A small tension spring holds the breaker's position catch down, and its fixed end needs an anchor. The anchor stands square on a steel bracket 3 thick. Taking the bracket's front face as datum, the spring's hook must sit 11.8 out, in line with the hook on the catch lever, and stay there as the lever moves. The spring is 8 across, of 1 mm wire, and pulls with up to 25 N.

Behind the bracket the catch lever swings past with only 0.2 mm of clearance, so nothing at all may stand out at the back. It is never taken apart. 400 a year, indoors.

With 0.2 mm behind the bracket there is no room for a nut or a screw head. I make a turned peg with a 4 mm tail that goes through the plate and is riveted flush into a 5.6 countersink. That calls for a soft steel, so S235.

The body is 6 in diameter, and its shoulder stands on the bracket's face and keeps it square. A groove 2 wide and 4 in diameter, centred 11.8 out, keeps the 1 mm hook in line. The peg runs on 4 beyond the groove's middle, so the hook can't jump off.

At the plate, 25 N x 11.8 is 0.3 N m, about 47 MPa in the 4 mm tail even without help from the shoulder.

The model, in OpenSCAD:

```openscad
// Bracket peg, drawn as riveted. It is turned with a straight 4 mm tail, about 3.5 long, which fills the countersink and is dressed flush.

$fn = 96;

PLATE = 4;
SHEET = 3;
// spring pegs and the grooves for their hooks
PEG_D = 6;
PEG_TAIL = 4;
PEG_RIVET = 5.6;
PEG_END = 4;
HOOK_D = 4;
HOOK_W = 2;
LONG_REACH = 15;
BESIDE = (PLATE + SHEET) / 2 + 0.2;  // from the bracket's middle plane to the catch lever's

module hook_groove(middle) {
    rotate_extrude()
        translate([HOOK_D / 2, middle - HOOK_W / 2])
            square([(PEG_D + 1 - HOOK_D) / 2, HOOK_W]);
}

grip = SHEET;
reach = LONG_REACH - BESIDE + (PLATE - SHEET) / 2;

tail = PEG_TAIL / 2;
body = PEG_D / 2;
sink = (PEG_RIVET - PEG_TAIL) / 2;
end = reach + PEG_END;

difference() {
    rotate_extrude()
        polygon([
            [0, -grip],
            [tail + sink, -grip],
            [tail, sink - grip],
            [tail, 0],
            [body, 0],
            [body, end - 0.4],
            [body - 0.4, end],
            [0, end]
        ]);
    hook_groove(reach);
}
```
